- Closes the rear end of a forest robot's welded sheet body and carries everything the operator reaches from behind.
- Datum: the wall's middle line, and the top of the floor it stands on.
- The rim lies on it at 253.7 mm. The side walls, 1.9 mm aluminium, end against its inner face; their outer faces are 200 mm apart.
- It must take a stop button (M22, 40 mm head, 47 mm deep), a battery isolator (M22, 44 mm body inside), and a charge socket, an Ethernet socket and a pressure vent (M16 each).
- A bumper bar crosses 70 mm behind the wall, from 90 to 120 mm up. Hands in gloves must reach the controls over it.
- Rain and mud from the wheels.
- 20 needed each year.

Reach decides this wall. The bumper bar covers the band from 90 to 120 mm, so I put all five openings above it, in two rows at 167 and 215 mm. The stop button gets the middle of the upper row, with the Ethernet socket and the vent 52 mm to either side. That leaves more than 20 mm round its 40 mm head for a gloved hand. The isolator and the charge socket sit in the lower row, also 52 mm off the middle.

The sheet is 5052-H32, 1.9 mm thick like the side walls, so both edges of each corner seam melt alike. It is 198.2 mm wide, 0.9 mm short of the side walls' outer faces on each side. That step holds the weld bead. Laser cutting gives the outline and the 22.3 and 16.3 mm holes in one go, and nothing needs bending.

The part in CadQuery (millimetres):

```python
"""Rear wall, drawn flat: x runs across it from its middle line, y up from the top of the floor, and z out from its inner face.
The heights among the constants count from the ground; the floor's top lies at FLOOR_TOP."""

import cadquery as cq

WALL_T, SHEET_T = 1.9, 2.28  # aluminium sheet
PLATE_T = 3.04  # aluminium sheet of the rim
NOSE_Y = 100
TUB_Z, TUB_TOP = 168, 427
FLOOR_TOP, RIM_Z = TUB_Z + SHEET_T, TUB_TOP - PLATE_T
WALL_H = RIM_Z - FLOOR_TOP
WELD_STEP = 0.9  # the walls stand on the floor and the rim lies on them; floor, rim and end walls are set back so far for the bead
PANEL_HOLE, LARGE_PANEL_HOLE = 16.3, 22.3  # for M16 and M22
STOP_AT, ISOLATOR_AT = (0, 385), (52, 337)  # across from the middle line, and up from the ground
SOCKET_AT, DATA_AT, VENT_AT = (-52, 337), (52, 385), (-52, 385)  # charge socket, Ethernet socket and pressure vent


def holes(points, d):
    return cq.Workplane("XY").pushPoints(points).circle(d / 2).extrude(WALL_T)


openings = [(STOP_AT, LARGE_PANEL_HOLE), (ISOLATOR_AT, LARGE_PANEL_HOLE), (SOCKET_AT, PANEL_HOLE), (DATA_AT, PANEL_HOLE), (VENT_AT, PANEL_HOLE)]

wall = cq.Workplane("XY").box(2 * (NOSE_Y - WELD_STEP), WALL_H, WALL_T, centered=(True, False, False))
for (y, z), d in openings:
    wall = wall.cut(holes([(y, z - FLOOR_TOP)], d))

result = wall
```
